A transformer of 950 kg rolls on four wheels, and this part holds one of them. Normally a wheel carries 2.3 kN; when the unit rocks on two, 4.7 kN.

The wheel is 130 mm in diameter with a hub 51 mm long. Its axle is 19.8 mm thick and has split pins that leave 62 mm between them. The part is bolted up against the inside of a channel. Datum: the channel's flat face at its M16 bolt. The flat is 91 mm wide, and flanges 105 mm apart reach 47 mm down from it; their inner edges are rounded by 3 mm. The bolt's head, 10 mm high, is on the wheel's side. Four holes of 8 mm lie round the bolt on a radius of 30 mm, 90° apart, for a 6 mm pin that keeps the wheel lengthwise or crosswise. Used outdoors. 6,000 a year.

A strip of mild steel, 80 × 4 mm, is blanked and bent into a U in a press tool, then zinc plated. At 6,000 a year the tool pays.

The legs stand 52 mm apart inside, 1 mm more than the hub, and 60 mm outside, which fits between the split pins. The base of 60 × 80 mm lies on the channel's flat in either direction.

The axle holes are 87 mm from the mounting face. That leaves 22 mm above the wheel; the base takes 4 and the bolt's head 10, so the wheel clears the head by 8 mm. It also puts the axle below the channel's flanges, whose rounded edges a wheel set across the channel clears by 2 mm.

At 4.7 kN the axle presses on two 4 mm legs with 4,700 / (2 × 4 × 19.8) = 30 MPa. The base has an 18 mm hole for the bolt and a 6 mm hole, 30 mm from it, for the pin.

The model, in build123d:

```python
"""Fork. The origin is on the mounting face, at the bolt's axis; +Y is up, so the legs hang toward -Y."""

from build123d import *

CLEAR = {6: 6.6, 8: 9, 10: 11, 12: 13.5, 16: 18, 20: 21}
PEG_CIRCLE_R = 30
PEG_D = 6
AXLE_BORE = 20
FORK_W = 60
FORK_H = 80
FORK_L = 116
FORK_T = 4
FORK_AXLE = 87
ALONG_X = (0, 90, 0)


def profile(plane, *corners):
    """A closed outline through corners (u, v), or (u, v, radius) where it is rounded."""
    with BuildSketch(plane) as outline:
        Polygon(*[corner[:2] for corner in corners], align=None)
        for u, v, radius in (corner for corner in corners if len(corner) == 3):
            fillet(outline.vertices().sort_by_distance((u, v, 0))[0], radius)
    return outline.sketch


w, t = FORK_W / 2, FORK_T
with BuildPart() as piece:
    extrude(profile(Plane.XY, (-w, 0, 2 * t), (-w, -FORK_L), (t - w, -FORK_L), (t - w, -t, t), (w - t, -t, t), (w - t, -FORK_L), (w, -FORK_L), (w, 0, 2 * t)), FORK_H / 2, both=True)
    with Locations((0, -FORK_AXLE, 0)):
        Cylinder(AXLE_BORE / 2, FORK_W, rotation=ALONG_X, mode=Mode.SUBTRACT)
    with Locations(Plane.XZ):
        Hole(CLEAR[16] / 2)
        with Locations((0, PEG_CIRCLE_R)):
            Hole(PEG_D / 2)

result = piece.part
```
